- Closes the conduit opening in the roof of an outdoor box until an installer takes it off to fit a hub.
- Datum: roof's top face, centre of the opening.
- Opening 64 across, in a raised rim whose top is 3 high. Four tapped collars, about 8 across, at (±31.75, ±31.75), are also 3 high and open.
- A soft foam gasket, 73.5 square and 3.2 thick, seals rim and collars from above; it wants squeezing by about 0.9.
- One M6 carriage bolt at the centre, head 16 across, square neck 6.4, pulls against a bar under the roof.
- The roof ends 45.7 behind the centre and 65.8 in front of it.
- Rain, sun, decades outdoors. 100,000 a year.

Rain must run off this plate, and five openings must close with one bolt. A flat plate would let the bolt decide how far the foam is crushed. I draw a shallow tray instead, whose edge stands on the roof and stops the squeeze.

Outside it is 6.8 high in 1.52 mm sheet, so its hollow is 5.28 deep. Over a rim 3 high that leaves 2.28 for the 3.2 foam, a squeeze of 0.92.

The tray is 86 square, which keeps its back edge 2.7 mm inside the roof's. The rim leans 35 degrees from upright and the corners have an 11 mm radius, so it draws easily and sheds water. The hollow still takes the 73.5 gasket.

A boss 17.5 across lifts the bolt's head 1.2 above the flat. The 6.8 square hole holds the bolt's neck, so the nut can be tightened from inside with one tool. Galvanised DX51D is blanked, drawn, pierced and powder coated.

The part in CadQuery (millimetres):

```python
"""Closing plate."""

from math import cos, radians
import cadquery as cq

T, R = 1.52, 1.52  # 16 gauge sheet, inside bend radius
BEND = T + R
PLATE_W, PLATE_R, PLATE_H, PLATE_SLOPE = 86, 11, 6.8, 35
PLATE_BOSS_D, PLATE_BOSS_H, PLATE_SQUARE = 17.5, 1.2, 6.8


def plate_form(inset):
    """The closing plate's outside (inset 0) or its hollow (inset T), as a solid."""
    shrink = inset / cos(radians(PLATE_SLOPE))
    width = PLATE_W - 2 * shrink
    outline = cq.Sketch().rect(width, width).vertices().fillet(PLATE_R - shrink)
    r = PLATE_BOSS_D / 2 - inset / 4
    boss = cq.Solid.makeCone(
        r + 1.5 * PLATE_BOSS_H, r, PLATE_BOSS_H, pnt=cq.Vector(0, 0, PLATE_H - inset)
    )
    return (
        cq.Workplane("XY")
        .placeSketch(outline)
        .extrude(PLATE_H - inset, taper=PLATE_SLOPE)
        .faces(">Z")
        .edges()
        .fillet(BEND - inset)
        .union(cq.Workplane(obj=boss))
    )


square = cq.Workplane("XY").rect(PLATE_SQUARE, PLATE_SQUARE).extrude(2 * PLATE_H)

plate = plate_form(0).cut(plate_form(T)).cut(square)

result = plate
```
